- Grips one end of an open toothed belt from its toothed side. A block on the belt's back closes the clamp.
- Belt: AT5, 60 wide, 2.7 thick; teeth 1.2 high, 2.5 wide at the tip, flanks at 25 degrees. Its maker allows 35.3 N per centimetre of each tooth.
- Pull: up to 2,510 N, varying daily for years.
- The block is 78 wide, with cheeks 60.5 apart that end level with the belt's tooth tips.
- From the centre of the grip: M3 screws at 34.5 to each side, at 0 and 22 either way along the belt; 3 mm dowels at 34.5 to each side, 11 along.
- The underside slides on an aluminium shelf when the belt is tightened.
- As short as the grip allows. 400 a year.

Each tooth holds 6 x 35.3 = 212 N, so 2,510 N needs 11.9 teeth. Twelve make the plate 60 mm long. The margin is only 1%, so a pull test comes first.

C45 keeps its tooth edges under varying load and takes M3 threads in a thin section. The plate is milled, tumbled and blackened.

The grooves are 1.2 deep and 2.55 wide at the floor, 0.05 more than a belt tooth. Their flanks open at 30 degrees, so the teeth drop in easily.

Beside the belt lie two lands, 9 mm wide and level with the groove floors. The block's cheeks seat there, metal on metal. The belt is then held by the shape of its teeth, and screw torque can't crush it.

Total thickness is 5.8, which leaves 4.6 mm of thread at the lands. The dowels are pressed in here and take the shear off the screws.

CAD program (CadQuery, mm):

```python
"""Clamp plate. The tops of its teeth lie at z = 0; the block's cheeks seat on the lands beside them."""

import math
import cadquery as cq

SIDES = (-1, 1)
LEAD_IN = 0.4
BELT_W = 60
BELT_PITCH = 5
TOOTH_H = 1.2
DOWEL_FIT = 0.02  # under size (P7) in the piece that keeps the pin, over size (F7) in the one that comes off it
GRIP_TEETH, GRIP_T, GRIP_R, GRIP_GROOVE, GRIP_FLANK = 12, 5.8, 2, 2.55, 30
CLAMP_L = GRIP_TEETH * BELT_PITCH
CLAMP_CHAMFER = 0.5
WING_W = 78
CHEEK_X = 34.5
CLAMP_SCREWS = [(side * CHEEK_X, row * 22) for side in SIDES for row in (-1, 0, 1)]
CLAMP_PINS = [(side * CHEEK_X, 11) for side in SIDES]
PIN_D = 3

pin_d = PIN_D - DOWEL_FIT
plate = (
    cq.Workplane("XY", origin=(0, 0, -TOOTH_H))
    .rect(WING_W, CLAMP_L)
    .extrude(TOOTH_H - GRIP_T)
    .edges("|Z")
    .fillet(GRIP_R)
    .faces("<Z")
    .edges()
    .chamfer(CLAMP_CHAMFER)
    .pushPoints(CLAMP_SCREWS)
    .hole(3)
    .pushPoints(CLAMP_PINS)
    .cskHole(pin_d, pin_d + 2 * LEAD_IN, 90)
)
teeth = cq.Workplane("XY", origin=(0, 0, -TOOTH_H)).box(
    BELT_W, CLAMP_L, TOOTH_H, centered=(True, True, False)
)

floor, mouth = GRIP_GROOVE / 2, GRIP_GROOVE / 2 + TOOTH_H * math.tan(math.radians(GRIP_FLANK))
groove = (
    cq.Workplane("YZ")
    .polyline([(-floor, -TOOTH_H), (floor, -TOOTH_H), (mouth, 0), (-mouth, 0)])
    .close()
    .extrude(BELT_W / 2, both=True)
)
grooves = (
    cq.Workplane("XY")
    .rarray(1, BELT_PITCH, 1, GRIP_TEETH)
    .eachpoint(lambda loc: groove.val().moved(loc))
)

result = plate.union(teeth).cut(grooves)
```
